Seen from the front, the left half of a driverless truck's head needs a guard that keeps feet from the wheels and backs a stuck-on contact strip, 24 mm high, centred 61 above the floor, from the middle of the front to 96 ahead of the head's rear face; its lead enters 128 out. Measured from centreline and rear face, the guard lies 6 mm inside a plastic hood, rim at 102, whose front is 464 ahead with a 140 corner radius; its flank is 429 out at 55 ahead, drawn in by 6° toward the front, and its rear corner is cut from there to 300 out, where a fork moves. M5 threads wait at height 88, on the front 150 and 235 out, on the flank 74 and 146 ahead; the hood's M4 screws come at height 107.5, 148 and 289 ahead, sloping down by 3° on their way in; a charging block, 110 out, fills the front above 74. Yearly need: 300.

One strip of 4 mm S235 follows the whole outline. It is laser-cut flat, rolled to 134 mm radius round the front corner and bent at the rear one, so it needs no tooling of its own. At 4 mm it stands up to knocks and holds an M4 thread for the hood. The two M4 holes slope with their screws, so they are drilled and tapped, not laser-cut.

Its top, at 115, tucks 13 mm behind the hood's rim. Where the contact strip runs, the lower edge comes down to 35 to keep toes out. Behind that it steps up to 50.

At the charging block only a tongue remains, from 35 to 74. It backs the contact strip, whose top is at 73, and ends 1 mm from the centreline to meet the other half. A 9 mm hole passes the strip's lead.

The rear end stops at 305, outside the fork's 300. The lower rim, its step and the rear end are ground to a 0.4 mm chamfer, since hands reach them, and the piece is powder-coated.

The model, in FreeCAD:

```python
"""Left skirt, as seen from the front.

X runs to the right from the centreline, Y backward from the head's rear face, so that all that lies ahead of it is negative, and Z up from the floor.
"""

import math

import FreeCAD as App
import Part
from FreeCAD import Vector


def sin(degrees):
    return math.sin(math.radians(degrees))


def cos(degrees):
    return math.cos(math.radians(degrees))


def tan(degrees):
    return math.tan(math.radians(degrees))


CLEAR = {3: 3.4, 4: 4.5, 5: 5.5, 6: 6.6, 8: 9.0}
EDGE_BREAK = 0.4  # where a hand meets the skirt's cut edges
HEAD_LENGTH, HEAD_HALF, HEAD_TAPER, CORNER_RADIUS = 464, 429, 6, 140
REAR_HALF = 300
REAR_CUT = 55
SHELL_BOTTOM = 102
SHELL_DRAFT = 3
SHELL_SCREWS = ((-76, 134), (-148, 107.5), (-289, 107.5))  # Y and Z on each flank
SKIRT_LOW, SKIRT_TOP, SKIRT_T, SKIRT_INSET, SKIRT_REAR = 50, 115, 4, 6, 305
TOE_GAP, TOE_GUARD_END = 35, -96  # under the contact edge the skirt comes down to keep toes from the wheels
SKIRT_SIDE_Y, SKIRT_FRONT_X = (-74, -146), (150, 235)
EDGE_HEIGHT = 24
EDGE_Z = 61
EDGE_LEAD_X = 128
TONGUE_TOP = EDGE_Z + EDGE_HEIGHT / 2 + 1
CHARGE_HALF = 110
WALL_T = 10
CASTER_HEIGHT = 75
HEAD_CASTER_RISE = 8
SKIRT_SCREW_Z = HEAD_CASTER_RISE + CASTER_HEIGHT + WALL_T / 2
UP = Vector(0, 0, 1)
AFT = Vector(0, -1, 0)
RIGHT = Vector(1, 0, 0)


def plain(d, depth, origin, out):
    """A drill for a plain hole, from the origin inward, with 1 mm to spare at both ends."""
    return Part.makeCylinder(d / 2, depth + 2, origin + out, out * -1)


def bent(points, radii, t):
    """The section of a bent strip: one face runs through the points, and the metal lies to its left."""
    points = [Vector(x, y, 0) for x, y in points]
    ahead = [(b - a).normalize() for a, b in zip(points, points[1:])]
    left = [UP.cross(d) for d in ahead]

    def face_line(depth):
        edges = []
        start = points[0] + left[0] * depth
        for i, r in enumerate(radii):
            corner = points[i + 1]
            reach = r * math.tan(ahead[i].getAngle(ahead[i + 1]) / 2)
            centre = corner - ahead[i] * reach + left[i] * r
            middle = centre - (left[i] + left[i + 1]).normalize() * (r - depth)
            arc_start = corner - ahead[i] * reach + left[i] * depth
            arc_end = corner + ahead[i + 1] * reach + left[i + 1] * depth
            edges.append(Part.LineSegment(start, arc_start).toShape())
            edges.append(Part.Arc(arc_start, middle, arc_end).toShape())
            start = arc_end
        edges.append(Part.LineSegment(start, points[-1] + left[-1] * depth).toShape())
        return edges

    first_end = Part.LineSegment(points[0] + left[0] * t, points[0]).toShape()
    last_end = Part.LineSegment(points[-1], points[-1] + left[-1] * t).toShape()
    return Part.Face(Part.Wire(face_line(0) + [last_end] + face_line(t)[::-1] + [first_end]))


def flank(y, inset=0.0):
    """X of the head's flank at the shell's lower edge."""
    return HEAD_HALF + (y + REAR_CUT) * tan(HEAD_TAPER) - inset / cos(HEAD_TAPER)


REAR_ANGLE = math.degrees(math.atan2(REAR_CUT, HEAD_HALF - REAR_HALF))


def rear_cut(x, inset=0.0):
    """Y of the cut-off rear corner."""
    return -(x - REAR_HALF) * tan(REAR_ANGLE) - inset / cos(REAR_ANGLE)


def rear_corner(inset):
    """Where the cut-off corner meets the flank."""
    y = rear_cut(flank(0, inset), inset) / (1 + tan(HEAD_TAPER) * tan(REAR_ANGLE))
    return flank(y, inset), y


def on_flank(y, z):
    """A place on the shell's flank, and the direction out of it."""
    out = Vector(cos(HEAD_TAPER) * cos(SHELL_DRAFT), -sin(HEAD_TAPER) * cos(SHELL_DRAFT), sin(SHELL_DRAFT))
    return Vector(flank(y, (z - SHELL_BOTTOM) * tan(SHELL_DRAFT)), y, z), out


def skirt_line(inset):
    """Corners of the right skirt's face, from the middle of the front round to the fork."""
    front = -HEAD_LENGTH + inset
    return [(1, front), (flank(front, inset), front), rear_corner(inset), (SKIRT_REAR, rear_cut(SKIRT_REAR, inset))]


def on_skirt(y, z=SKIRT_SCREW_Z):
    return Vector(flank(y, SKIRT_INSET), y, z), Vector(cos(HEAD_TAPER), -sin(HEAD_TAPER), 0)


def on_skirt_front(x, z=SKIRT_SCREW_Z):
    return Vector(x, -HEAD_LENGTH + SKIRT_INSET, z), AFT


def plain_skirt():
    """The right half. Its tongue runs under the charging block, and backs the contact edge there."""
    section = bent(skirt_line(SKIRT_INSET), (CORNER_RADIUS - SKIRT_INSET, 2 * SKIRT_T), SKIRT_T)
    skirt = section.translated(UP * TOE_GAP).extrude(UP * (SKIRT_TOP - TOE_GAP))

    width = 2 * CHARGE_HALF + 4
    above_tongue = Part.makeBox(width, 20, SKIRT_TOP, Vector(-width / 2, -HEAD_LENGTH + SKIRT_INSET - 10, TONGUE_TOP))
    behind_guard = Part.makeBox(400, 200, SKIRT_LOW, Vector(-200, 0, 0))
    behind_guard.Placement = App.Placement(on_skirt(TOE_GUARD_END, 0)[0], App.Rotation(UP, -HEAD_TAPER))

    holes = [plain(CLEAR[5], SKIRT_T, *on_skirt(y)) for y in SKIRT_SIDE_Y]
    holes += [plain(CLEAR[5], SKIRT_T, *on_skirt_front(x)) for x in SKIRT_FRONT_X]
    holes.append(plain(CLEAR[8], SKIRT_T, *on_skirt_front(EDGE_LEAD_X, EDGE_Z)))
    holes += [plain(4, 12, *on_flank(y, z)) for y, z in SHELL_SCREWS[1:]]

    for tool in [above_tongue, behind_guard] + holes:
        skirt = skirt.cut(tool)
    return skirt.Solids[0]


def open_edges(skirt):
    """The long edges of the cut faces that a hand meets: the lower rim, its step and the rear end."""
    def across(edge):
        return abs(edge.Length - SKIRT_T) < 0.001

    edges = []
    for f in skirt.Faces:
        if not isinstance(f.Surface, Part.Plane) or not any(across(e) for e in f.Edges):
            continue
        c = f.CenterOfMass
        if c.z < SKIRT_LOW + 1 or (c.x > SKIRT_REAR - SKIRT_T and c.z < SKIRT_TOP - 1):
            edges += [e for e in f.Edges if not across(e)]
    return edges


skirt = plain_skirt()
skirt = skirt.makeChamfer(EDGE_BREAK, open_edges(skirt))

# The left half mirrors the right one
result = skirt.mirror(Vector(0, 0, 0), RIGHT)
Part.show(result)
```
